Please design the piece that holds the gear motor which rolls our crawler's hull. Take the motor's shaft as axis and its front face as z = 0.

The motor is 56 mm across and weighs 1.6 kg. It has a 32 mm pilot, 4 high, and four M5 threads on a 44 mm circle. The hull's end plate lies at z = 49, with four M5 screws coming through it at x = ±35, y = ±13. Between the two, the motor's pinion, 25 mm across, drives a gear 85 mm across whose centre is at y = 52.5. The pinion's far end runs in a bush in the end plate, at z = 48 to 55. The gear and its hub fill z = 13 to 37. A small position switch, 4 x 3 x 1.5, needs a seat at y = 27, facing the gear. A tray limits the width to 43 either side.

Peak torque is 20 N m. It sits in a dry, sealed drum. We need 40 a year.

The mount has to bridge 49 mm from motor to end plate and leave the middle open for a gear. That suggests a plate with two legs, milled from one block of 6061-T6, so that motor face and feet stay true to each other.

The plate is 80 x 56 and 8 thick, with a 32.1 bore for the pilot. Its upper edge, at y = 28, carries the switch. The legs are 10 thick and stand at x = ±35, right over the screws, which get M5 threads 12 deep. They are 38 wide: at y = 19 their corners clear the gear by about 3 mm.

Strength is no issue. 20 N m puts 20 / 0.07 = 286 N across each leg. Over 41 mm of height that bends a 10 x 38 section with 5 MPa. The motor's share of the pinion's side force, about 760 N, adds 25 at most. The outside stays 3 mm clear of the tray.

CAD program (build123d, mm):

```python
"""Roll mount."""

from functools import cache
from math import acos, cos, radians, sin, tan
from build123d import *

PITCH = {1.6: 0.35, 2: 0.4, 2.5: 0.45, 3: 0.5, 4: 0.7, 5: 0.8, 6: 1, 8: 1, 10: 1, 12: 1.5, 20: 1.5}  # ISO 261; M8 to M20 fine
CLEARANCE = {1.6: 1.8, 2: 2.4, 2.5: 2.9, 3: 3.4, 4: 4.5, 5: 5.5, 6: 6.6, 10: 10.5}  # ISO 273
LEAD_IN = 0.5
DRUM_X = {-1: -120, 1: 162}
MOUNT_X, MOUNT_T, MOUNT_W, MOUNT_H, MOUNT_HOLES = 113, 8, 80, 56, [(x, y) for x in (-35, 35) for y in (-13, 13)]
ROLL_MOTOR = (56, 61.5, 191, 12, 12, 32, 32, 4, 44, 5, 10)
Z = Vector(0, 0, 1)
DOWN = (Align.CENTER, Align.CENTER, Align.MAX)
BOTH = (-1, 1)


def frame(origin, z=Z, x=None, y=None):
    """A place with its z, and its x or y, along the given ways."""
    return Plane(origin, x_dir=x if y is None else Vector(y).cross(Vector(z)), z_dir=z).location


def spots(way, points):
    """Places on a face that looks along way."""
    return [frame(p, way) for p in points]


def flat(points, z, way=Z):
    return spots(way, [(x, y, z) for x, y in points])


def ring_of(radius, count=4, start=45):
    return [(radius * cos(radians(start + k * 360 / count)), radius * sin(radians(start + k * 360 / count))) for k in range(count)]


def rounded_path(points, closed=True):
    """Edges through points (x, y), or (x, y, radius) where the corner is round."""
    at, runs = [Vector(p[0], p[1]) for p in points], []
    for k, p in enumerate(points):
        if len(p) < 3 or not p[2]:
            runs.append([at[k]])
            continue
        a, b = (at[k - 1] - at[k]).normalized(), (at[(k + 1) % len(at)] - at[k]).normalized()
        half = acos(a.dot(b)) / 2
        runs.append([at[k] + a * (p[2] / tan(half)), at[k] + (a + b).normalized() * (p[2] / sin(half) - p[2]), at[k] + b * (p[2] / tan(half))])
    edges = []
    for k, run in enumerate(runs):
        after = runs[(k + 1) % len(runs)][0]
        edges += [Edge.make_three_point_arc(*run)] if len(run) == 3 else []
        edges += [Edge.make_line(run[-1], after)] if (closed or k + 1 < len(runs)) and (after - run[-1]).length > 1e-6 else []
    return edges


def outline(points):
    return Face(Wire(rounded_path(points)))


def oblong(length, width, radius=0):
    return outline([(x * length / 2, y * width / 2, radius) for x, y in ((1, -1), (1, 1), (-1, 1), (-1, -1))])


def slab(face, low, high, mode=Mode.ADD):
    """The face, raised from low to high at each current place."""
    add(Solid.extrude(face.moved(Pos(0, 0, low)), Z * (high - low)), mode=mode)


def bore(d, depth, lead=0):
    Cylinder(d / 2, depth, align=DOWN, mode=Mode.SUBTRACT)
    if lead:
        Cone(d / 2, d / 2 + lead, lead, align=DOWN, mode=Mode.SUBTRACT)


def tapped(m, depth):
    """A blind thread, with the tap drill's hole under it."""
    bore(m, depth)
    bore(m - PITCH[m], depth + 2 * PITCH[m])


@cache
def make_roll_mount():
    height = DRUM_X[1] - MOUNT_X
    with BuildPart() as part:
        slab(oblong(MOUNT_W, MOUNT_H, 3), 0, MOUNT_T)
        with Locations(*[(side * (MOUNT_W / 2 - 5), 0) for side in BOTH]):
            slab(oblong(10, 38, 2), MOUNT_T, height)
        with Locations(frame((0, 0, 0), -Z)):
            bore(ROLL_MOTOR[6] + 0.1, MOUNT_T, LEAD_IN)
        with Locations(*flat(ring_of(ROLL_MOTOR[8] / 2), MOUNT_T)):
            bore(CLEARANCE[5], MOUNT_T)
        with Locations(*flat(MOUNT_HOLES, height)):
            tapped(5, 12)
    return part.part


result = make_roll_mount()
```
